Paddles stir wet concrete in a hopper, and this part carries them across it. The hopper's side walls are 1,101 mm apart inside. From each side a 39.9 mm shaft comes in on the common axis and ends 55 mm inside the wall; each has an M16 thread across it, 30.5 mm inside the wall. One shaft drives with up to 550 N m, the other only turns along. The part must go in from above with the shafts withdrawn, and the paddles are welded to it. Stones scour it all day. We need 60 a year.

Torque is not what sizes this tube. At 60 mm outside and 40 mm inside, 550 N m makes only 16 MPa of shear. The thick wall is there for the joint with the shaft, and for wear.

One M16 bolt at each end passes through the wall into the shaft. On the driven side it takes 550 / 0.02 m = 27.5 kN. Pressing on 10 mm of wall, that is about 170 MPa, which S355 bears; a 3 mm wall would see over 500.

Thick tube is sawn to 1,094 mm, which leaves 3.5 mm to each hopper wall, so it drops in from above before the shafts are pushed home. Both ends are reamed to 40 mm for 60 mm, deeper than the shafts reach. The bolt holes are 17.5 mm, 27 mm from each end. S355 takes the paddles' welds without preheating.

The part in CadQuery (millimetres):

```python
"""Agitator tube."""

import cadquery as cq

CLEAR = {4: 4.5, 5: 5.5, 6: 6.6, 8: 9, 10: 11, 12: 13.5, 16: 17.5, 20: 22}  # clearance holes; a hole of the thread's own size is tapped
HOPPER_HALF = 560

AGITATOR_SOCKET = (40, 60)  # each end of the tube is reamed so wide and so deep


def make_agitator_tube():
    tube = (
        cq.Workplane("XY")
        .circle(60 / 2)
        .circle(AGITATOR_SOCKET[0] / 2)
        .extrude(2 * HOPPER_HALF - 26)
    )
    holes = (
        cq.Workplane("XZ", origin=(0, 30, 0))
        .pushPoints([(0, z) for z in (27, 2 * HOPPER_HALF - 53)])
        .circle(CLEAR[16] / 2)
        .extrude(14)
    )
    return tube.cut(holes)


result = make_agitator_tube()
```
